Pilots like to carry a 30 g action camera on top of their racing quadcopter. Design what holds it to the lid. Origin: craft's centre on the lid's upper face, x right, y aft, z up, in mm.

The camera has a tongue 4 thick with a round end of 4 radius, on an M2 cross screw along x at y = −18.7, z = 10.3. The lid offers M2 screws at (±9, −20.5) and (±10, −10), with button heads 3.6 across; the front pair also holds the lid down. The flight camera's lens swings up through the lid, so keep a gap 9.2 wide open ahead of y = −22.

Hard acceleration loads the camera with 3 N at its centre, 20 above the cross screw. In a crash it takes far more, and the mount should give and spring back rather than break. 4,000 a year.

Giving way and springing back calls for an elastomer, so the mount is injection moulded in TPU, with a flat underside as the parting face and 1.5 degrees of draft.

Two lugs, 4.2 mm thick at the base, stand 13.5 mm high. The gap between them is 4 mm wide at its floor, 6 mm up, and opens slightly upward, so the tongue slides in easily. If one lug took all 3 N sideways, 24.3 mm above the gap's floor, the stress there would be 3 × 24.3/19 = 3.8 MPa. TPU bears that, though the camera will sway. Side pins in the mould form the 2.2 mm cross hole. Below the gap the lugs join in a thick block, so a pocket 3.5 mm deep cores it from underneath and evens the wall.

The flange is 3 mm thick and forks round the lens. The four screw heads sink 1 mm into it and bear on the 2 mm left. That seat is soft, so the screws need their own locking.

The model, in CadQuery:

```python
"""Action camera mount."""

import cadquery as cq

M2_CLEAR = 2.2
FRONT_POST = (9, -20.5)
MOUNT_BOLT = (10, -10)
DRAFT, MOUNT_T, MOUNT_SINK, SINK_D = 1.5, 3, 1, 4
FRONT_MOUNT = [(4.8, -21.7, 0.5), (4.8, -29.5, 1.5), (11.3, -29.5, 1.5), (13.2, -7.3, 2.5), (7.5, -7.3, 2), (6, -10.5, 1)]
LUG_GAP, LUG_T, LUG_Y, LUG_L, LUG_H, LUG_BRIDGE = 4, 4.2, -18, 7.4, 13.5, 6
LUG_HOLE = (-18.7, 10.3)  # y and height of the action camera's M2 pivot
LUG_CORE = (8, 3, 3.5)  # pocket under the lugs


def both(*points):
    """Each point and its mirror image on the left side."""
    return [(side * x, y) for x, y in points for side in (1, -1)]


def outline(corners):
    """A sketch from its corners (x, y, radius)."""
    points = [c[:2] for c in corners]
    shape = cq.Sketch().polygon(points + points[:1])
    for x, y, radius in corners:
        if radius:
            shape.vertices(cq.selectors.NearestToPointSelector((x, y, 0))).fillet(radius).reset()
    return shape


def symmetric(half):
    return outline(half + [(-x, y, r) for x, y, r in reversed(half)])


lugs = (
    cq.Workplane(origin=(0, LUG_Y, 0))
    .rect(LUG_GAP + 2 * LUG_T, LUG_L)
    .extrude(LUG_H, taper=DRAFT)
    .faces(">Z").edges("<Y").fillet(3.5)
    .faces(">Z").edges(">Y").fillet(1.5)
)
gap = (
    cq.Workplane(origin=(0, LUG_Y, LUG_BRIDGE))
    .rect(LUG_GAP, 2 * LUG_L)
    .extrude(LUG_H, taper=-DRAFT)
)
pivot = cq.Workplane("YZ").moveTo(*LUG_HOLE).circle(M2_CLEAR / 2).extrude(2 * LUG_T + LUG_GAP, both=True)
lugs = lugs.cut(gap).cut(pivot)

core = (
    cq.Workplane(origin=(0, LUG_Y, 0))
    .placeSketch(cq.Sketch().rect(*LUG_CORE[:2]).vertices().fillet(1).reset())
    .extrude(LUG_CORE[2], taper=DRAFT)
)
mount = (
    cq.Workplane()
    .placeSketch(symmetric(FRONT_MOUNT))
    .extrude(MOUNT_T, taper=DRAFT)
    .faces(">Z").edges().fillet(0.4)
    .union(lugs)
    .cut(core)
    .copyWorkplane(cq.Workplane(origin=(0, 0, MOUNT_T)))
    .pushPoints(both(FRONT_POST, MOUNT_BOLT))
    .cboreHole(M2_CLEAR, SINK_D, MOUNT_SINK)
)

result = mount
```
